Two ferrite core halves of a small supply transformer are glued together round their bobbin. Something must hold them shut while the glue cures, and stay on as a safeguard.

- Closed, the core measures 29.8 mm across and 31.6 mm along the bobbin's axis, with 1 mm corner radii. It is 9.6 mm thick.
- The joint crosses the middle of the two 31.6 mm sides.
- The centre leg has a gap of 0.2 mm, which sets the inductance. The outer legs must stay in contact.
- The core's underside rests on the bobbin's feet, which project beyond both ends. Nothing may get between them.
- Beyond one end, only 1.2 mm is free.
- 10,000 a year.

The joint has to stay shut: an opening of 0.02 mm would act once in the centre leg and once in the outer legs, adding 0.04 mm to a 0.2 mm gap. A band round the core's ends and sides pulls straight across the joint.

I wind it from polyester tape. The tape's own adhesive holds its end. It follows the core's outline and 1 mm corners closely.

The band builds up 0.2 mm, which leaves 1.0 mm of the 1.2 mm free at the tight end. It is 9.1 mm wide on a core 9.6 mm thick. Each edge therefore stays 0.25 mm inside the core's faces, and the tape can't creep under the core where it rests on the bobbin's feet.

The part in build123d (millimetres):

```python
"""Auxiliary band."""

from collections import namedtuple
from build123d import *

Ferrite = namedtuple("Ferrite", "width high leg window depth gap bore flange length wall axis foot row layers leads")
Leads = namedtuple("Leads", "d end places beyond", defaults=[0])  # end: the flange that they pass; places: across and under the axis, on one side; beyond: past the row
CORE_CORNER = 1
BAND_T = 0.2
AUXILIARY_LEAD, AUXILIARY_DROP = 0.8, 7.2
AUXILIARY = Ferrite(
    width=29.8, high=15.8, leg=9.5, window=22.7, depth=11, gap=0.2,
    bore=10, flange=21.7, length=21.2, wall=1.3, axis=12.5, foot=20, row=13,
    layers=(6.3, 8.6, 9.6, 10.5, 10.7),
    leads=[Leads(AUXILIARY_LEAD, end, [(x, AUXILIARY_DROP)]) for end, x in ((-1, 3.8), (1, 5.6))],
)
CUT = Mode.SUBTRACT
unit = AUXILIARY

with BuildPart() as band:
    with BuildSketch(Plane.XZ):
        RectangleRounded(unit.width + 2 * BAND_T, 2 * (unit.high + BAND_T), CORE_CORNER + BAND_T)
        RectangleRounded(unit.width, 2 * unit.high, CORE_CORNER, mode=CUT)
    extrude(amount=unit.leg / 2 - BAND_T, both=True)

result = band.part
```
